Design the target that tells a robot carriage it is near the end of its track.

Take as datum the point on the track under the middle switch at the moment the carriage touches its buffer, with x toward the buffer. Three 18 mm inductive switches then stand at x = -40, 0 and +40 mm. The middle one is 12.5 mm to the left of the line, the outer two 12.5 mm to the right. Their faces are 24 mm above the steel track and sense up to 8 mm.

- The middle switch trips 380 mm before touch.
- The leading outer switch trips 50 mm before touch.
- Both stay covered while the buffer gives way, up to 85 mm more.

On the track, only its top can be reached. No load; oil mist and dust. 240 a year.

One plate with two lanes serves both switches, so their trip points cannot drift apart.

The left lane is 20 mm wide and starts at x = -380. At x = -10 the plate widens to 45 mm and covers the right lane too; the leading switch, 40 mm ahead, meets that edge 50 mm before touch. Both lanes end at x = 135. After 85 mm the leading switch's centre stands at 40 + 85 = 125, and its 18 mm face reaches 9 mm further, to 134. On a plate that ended at 125, half of that face would hang past the end, and the switch might let go. Before the wide part, the narrow lane's edge stays 6 mm clear of the right-hand switches.

A height of 20 mm leaves a 4 mm gap, half the sensing range, and keeps the track itself 24 mm from the switch.

I laser-cut it from S235 and zinc-plate it. Two M6 screws, counterbored 7 mm deep so that no head passes close to a switch, hold it at x = -320 and 90.

The part in CadQuery (millimetres):

```python
"""Cam. A long lane for the end-zone switch and a short one for the overtravel switch; the buffer lies toward +x."""

import cadquery as cq

CLEAR = {4: 4.5, 6: 6.6, 8: 9, 10: 11, 12: 13.5, 16: 17.5, 20: 22}  # ISO 273, medium
COUNTERBORE = {6: (11, 7), 8: (15, 9), 10: (18, 11), 12: (20, 13)}  # diameter, depth
SWITCH_D, SWITCH_PITCH = 18, 40
CAM_W, CAM_H, CAM_LANE, CAM_FIX = 20, 20, 12.5, (-320, 90)
END_ZONE, OVERTRAVEL = 380, 50  # how far before the buffer they trip: a loaded carriage stops in 330 from 1.5 m/s and in 40 from 0.5 m/s
BUFFER_ROOM = 85  # every carriage can run on so far; its buffers give 80 at most

end, edge = SWITCH_PITCH + BUFFER_ROOM + SWITCH_D / 2 + 1, CAM_LANE + CAM_W / 2  # covers the leading switch's whole face, with 1 to spare
cam = (
    cq.Workplane("XY")
    .polyline([
        (-END_ZONE, edge),
        (-END_ZONE, edge - CAM_W),
        (SWITCH_PITCH - OVERTRAVEL, edge - CAM_W),
        (SWITCH_PITCH - OVERTRAVEL, -edge),
        (end, -edge),
        (end, edge),
    ])
    .close()
    .extrude(CAM_H)
    .faces(">Z")
    .workplane(origin=(0, 0, CAM_H))
    .pushPoints([(x, CAM_LANE) for x in CAM_FIX])
    .cboreHole(CLEAR[6], *COUNTERBORE[6])
)

result = cam
```
